- Shuttles helium between the warm top (300 K) and cold bottom (80 K) of a cryopump's cylinder, and houses a regenerator. Datum: its lower end.
- Cylinder: 80 mm bore, 164 mm from floor to roof. Stroke 25 mm, 72 cycles a minute, 1 mm clear at each end. The lowest 49 mm is backed by copper, which leaving gas must sweep.
- Seal: PTFE piston ring 80 x 4 x 1.5 mm on a 0.3 mm expander.
- Regenerator: mesh 60 mm across and 89 mm long, between two 3 mm porous discs, under a 16 mm cap flush with the top.
- Drive rod: linked through the cap by a 5 x 70 mm cross pin at 129 mm; 300 N.
- Second displacer: 29.7 mm across, enters 14 mm from below, on an equal pin at 7 mm. It takes part of the gas through a 12 mm bore.
- Pins must never touch the cylinder.
- Dry helium, no oil. 300 a year.

A displacer that conducts heat wastes the cold it makes. Phenolic laminate leaks about 0.3 W/m·K × 0.00215 m² × 220 K / 0.137 m = 1 W from end to end. It is turned from rod, with the cross holes drilled in a jig.

The length is 164 − 25 − 2 = 137 mm. The body is 79.6 mm across, 0.2 mm clear a side. Below 28 mm it drops to 79.2 mm, so gas from six 4 mm outlets can run down the cylinder wall. The outlets sit 23 mm up, which puts them level with the copper's end at the top of the stroke.

The 60 mm bore ends on a 5 mm ledge that carries the mesh. Below it a 50 mm chamber feeds the outlets and a 20 mm hole to the second displacer.

The seal groove is at 112 mm, near the warm end. Pins fit tightly in 5 mm holes, and M6 set screws at both ends keep them off the cylinder. At 300 N the upper holes bear 300 / (2 × 5 × 3.8) = 8 MPa, since the set screws' threads leave 3.8 mm of each.

CAD program (CadQuery, mm):

```python
"""First displacer."""

from math import cos, radians, sin
import cadquery as cq


def polar(radius, angle):
    return radius * cos(radians(angle)), radius * sin(radians(angle))


def steps(z, *lands):
    """Outline [(r, z), ...] of a round piece that starts at z; each land is (diameter, z of its end)."""
    outline = []
    for d, end in lands:
        outline += [(d / 2, z), (d / 2, end)]
        z = end
    return outline


SIX = range(0, 360, 60)
DISPLACER_1_L = 137
CAP_1_H = 16
CAP_2_H = 14
SEAL_1 = (75, 112, 4)
PLENUM_1 = 26
LINK_PIN = 5
LINK_THREAD = 6
DISPLACER_1_OUT = steps(0, (79.2, 28), (79.6, SEAL_1[1]), (SEAL_1[0], sum(SEAL_1[1:])), (79.6, DISPLACER_1_L))
DISPLACER_1_IN = steps(0, (30, CAP_2_H), (20, PLENUM_1 - 6), (50, PLENUM_1), (60, DISPLACER_1_L))


def turned(outline):
    return (
        cq.Workplane("XZ")
        .polyline([(0, outline[0][1]), *outline, (0, outline[-1][1])])
        .close()
        .revolve(360, (0, 0, 0), (0, 1, 0))
    )


def side(radius, angle, z):
    return cq.Plane(origin=(*polar(radius, angle), z), xDir=(0, 0, 1), normal=(*polar(1, angle), 0))


def hole(face, d, depth):
    return cq.Workplane(face).circle(d / 2).extrude(-depth)


LINKS = (DISPLACER_1_L - CAP_1_H / 2, CAP_2_H / 2)
outlet_d = 4
screwed = (90, 270)

radius = DISPLACER_1_OUT[-1][0]
displacer = turned(DISPLACER_1_OUT).cut(turned(DISPLACER_1_IN))
for angle in SIX:
    displacer = displacer.cut(hole(side(radius, angle, PLENUM_1 - 3), outlet_d, radius - 5))
for z in LINKS:
    displacer = displacer.cut(hole(side(radius, 90, z), LINK_PIN, 2 * radius))
    for angle in screwed:
        displacer = displacer.cut(hole(side(radius, angle, z), 6, LINK_THREAD))

result = displacer
```
